A mower's cutting head hangs on two pairs of swinging arms, one above the other. This bracket is their fixed end, inside the dry chassis.

Datum: the plane of the bosses it stands on, below the middle of the pins; x across, y forward, z up, in mm.

- Two 6 mm pins lie along x at z = 26 and 66. Between head and clip they hold 60.3.
- The arms are 56.4 wide over their ends and reach backward. They swing 14 degrees down and 24 up.
- Four bosses for 3.5 mm screws: x = ±16, y = -20 and 4.
- A wall stands at y = 15.

Worst case: the head strikes a root while the wheels push with 100 N. The lower pin then pulls backward with 420 N and the upper one pushes forward with 320 N.

Allow for 30,000 a year.

The pins pull in opposite directions 40 mm apart, so the part needs two tall, stiff cheeks joined by a base: a U of sheet steel. Galvanised strip of 1.5 mm is pierced, blanked and bent, and needs no later coating.

The cheeks' inner faces are 57 mm apart, 0.3 mm clear of the arms on each side. Outside they measure 60 mm, which suits the pins' 60.3 mm.

Each cheek is loaded in its own plane, where sheet is strong. It is 40 mm deep at the foot and tapers upward. At the lower pin it is still about 32 mm deep, and there the moment is 320 x 40 = 12.8 N m. Both cheeks together, less the holes, see about 29 MPa, far below yield. Each lower hole bears 210 / (6 x 1.5) = 23 MPa.

The base works hardest. The pins tip the bracket forward with 320 x 66 - 420 x 26 = 10.2 N m, or 5.1 N m a cheek, and the screws, 24 mm apart, take this as 212 N each. They stand 13 mm inside the cheeks. Held flat at both ends, each 20 mm half of the base there bends with 212 x 13 / 2 = 1.4 N m, about 185 MPa. Plain forming grades of galvanised strip promise no minimum yield, so the strip must be ordered in a grade with at least 250 MPa.

The pin holes are 6.1 mm and the four base holes 3.9 mm. The front edge stops at y = 12, clear of the wall.

CAD program (FreeCAD, mm):

```python
"""Link bracket, drawn in its place in the mower: the brief's datum is at x = 0, y = 78, z = 133."""

import FreeCAD as App
import Part
from FreeCAD import Vector

SIDES = (1, -1)
SCREW = {2.9: (2.3, 3.3, 6.0), 3.5: (2.8, 3.9, 7.0), 4.2: (3.3, 4.6, 8.4)}
LINK_Y = 78
LINK_Z = (159, 199)
PIN_D = 6
CHEEK_X, SHEET, BRACKET_Z, BRACKET_SEATS = 30, 1.5, 133, [(16, 58), (16, 82)]
FRAME_CHEEK = [(50, BRACKET_Z - 1), (90, BRACKET_Z - 1), (90, BRACKET_Z + 6), (85, LINK_Z[1] + 6.5), (71, LINK_Z[1] + 6.5), (50, BRACKET_Z + 6)]  # (y, z)


def prism(corners, x0, x1):
    """A straight-sided body along x from an outline of (y, z) points."""
    points = [Vector(x0, y, z) for y, z in corners]
    return Part.Face(Part.makePolygon(points + points[:1])).extrude(Vector(x1 - x0, 0, 0))


def both(points):
    return [(side * x, *rest) for side in SIDES for x, *rest in points]


def rounded_block(x, length, z, top, radius):
    """A block centred on x = 0 and y = 0, its two lower edges along y rounded."""
    block = Part.makeBox(2 * x, 2 * length, top - z, Vector(-x, -length, z))
    edges = [e for e in block.Edges if abs(e.CenterOfMass.z - z) < 0.01 and abs(e.CenterOfMass.y) < 0.01]
    return block.makeFillet(radius, edges)


def channel(z, length):
    """The U of a link bracket, along y, its underside at z."""
    top = LINK_Z[1] + 10
    outside = rounded_block(CHEEK_X, length, z, top, 2 * SHEET)
    inside = rounded_block(CHEEK_X - SHEET, length + 1, z + SHEET, top + 1, SHEET)
    return outside.cut(inside)


def pin_bores(y):
    return [Part.makeCylinder((PIN_D + 0.1) / 2, 80, Vector(-40, y, z), Vector(1, 0, 0)) for z in LINK_Z]


cheek = prism(FRAME_CHEEK, -40, 40)
top_corners = [e for e in cheek.Edges if abs(e.CenterOfMass.x) < 0.01 and e.CenterOfMass.z > LINK_Z[1]]
cheek = cheek.makeFillet(6, top_corners)

screw_holes = [Part.makeCylinder(SCREW[3.5][1] / 2, 4, Vector(x, y, BRACKET_Z - 1)) for x, y in both(BRACKET_SEATS)]

bracket = channel(BRACKET_Z, 100).common(cheek)
bracket = bracket.cut(pin_bores(LINK_Y) + screw_holes)

result = bracket.removeSplitter()
Part.show(result)
```
